This fitting connects a flared plastic tube to the PTFE body of a pump for acids. Datum: the flat face of the body round the port, z outward.

What it meets:
- Port: M36 × 1.5, threaded 22 mm deep, with a flat floor at z −26 from which a 22 mm bore goes on. An O-ring 29 × 2 seals behind the joint on the floor.
- Body round the port: the flat face is 62 mm across. Beyond it the round body rises to as much as z 8, and the spanner must pass above that.
- Tube: PFA, 25 mm outside and 22 mm inside, flared over the fitting's end and clamped there on a 45° cone.
- Union nut: thread M40 × 2, open end at z 22. Its inner cone is made for a nose of Ø28 that ends at z 55.

What it must bear: 0.5 MPa, 10 to 60 °C, hydrofluoric, hydrochloric and sulphuric acid, ammonia and peroxide. No metal. It is put in with a spanner. Yearly need: 1,200.

PFA bears all of these liquids and is the tube's own material. The fitting is turned from rod, stud end first, and the flats are milled.

The joint is made at the tip, which is screwed down on the port's floor, so liquid stays out of the thread. To be sure that the tip lands first, the shoulder stays 0.3 mm clear of the body. A step 1.5 mm long round the tip holds the 2 mm O-ring.

The nose is 28 mm across with a 2 mm bevel at 45°, which leaves a lip of 1 mm round the 22 mm bore. Its wall is 3 mm.

Both threads end in reliefs, 33.8 and 37 mm across, so the threading tool can run out. Two flats, 36 mm apart, take the spanner between z 8 and the union nut.

The model, in CadQuery:

```python
"""Fitting."""

import cadquery as cq

PLAY = 0.3
PORT_RING = (29, 2)
GROOVE = {3: (4, 2.3), 2: (2.7, 1.5), 1.5: (2, 1.15)}
CASE_THREAD = 36
CASE_RELIEF = (33.8, 3)
TUBE_BORE = 22
PORT_THREAD = CASE_THREAD
PORT_L = 26
STUD_L, STUD_RELIEF, THREAD_LEAD, FITTING_FLATS, FITTING_FLAT_Z = 18, CASE_RELIEF, 1, 36, 8
FITTING_D = 40
FITTING_RELIEF = (37, 4)
UNION_Z = 22
FLARE_D, FLARE_ROOT, FLARE_TIP, FLARE_CONE = 28, 40, 55, 2


def turned(*points):
    """Revolves an outline of (diameter, z) points."""
    return (
        cq.Workplane("XZ")
        .polyline([(d / 2, z) for d, z in points])
        .close()
        .revolve(360, (0, 0), (0, 1))
    )


gland_l, neck = GROOVE[PORT_RING[1]][1], UNION_Z - FITTING_RELIEF[1]
fitting = turned(
    (TUBE_BORE, -PORT_L),
    (PORT_RING[0], -PORT_L),  # the tip is screwed down on the port's floor, ahead of its O-ring
    (PORT_RING[0], gland_l - PORT_L),
    (STUD_RELIEF[0], gland_l - PORT_L),
    (STUD_RELIEF[0], -STUD_L),
    (PORT_THREAD, THREAD_LEAD - STUD_L),
    (PORT_THREAD, -STUD_RELIEF[1]),
    (STUD_RELIEF[0], -STUD_RELIEF[1]),
    (STUD_RELIEF[0], PLAY),
    (FITTING_D, PLAY),
    (FITTING_D, neck),
    (FITTING_RELIEF[0], neck),
    (FITTING_RELIEF[0], UNION_Z),
    (FITTING_D, UNION_Z),
    (FITTING_D, FLARE_ROOT - THREAD_LEAD),
    (FITTING_D - 2 * THREAD_LEAD, FLARE_ROOT),
    (FLARE_D, FLARE_ROOT),
    (FLARE_D, FLARE_TIP - FLARE_CONE),
    (FLARE_D - 2 * FLARE_CONE, FLARE_TIP),
    (TUBE_BORE, FLARE_TIP),
)

# spanner flats
flats = (
    cq.Workplane("XY", origin=(0, 0, FITTING_FLAT_Z))
    .rarray(1, FITTING_FLATS + FITTING_D, 1, 2)
    .rect(FITTING_D, FITTING_D)
    .extrude(UNION_Z - FITTING_FLAT_Z)
)

result = fitting.cut(flats)
```
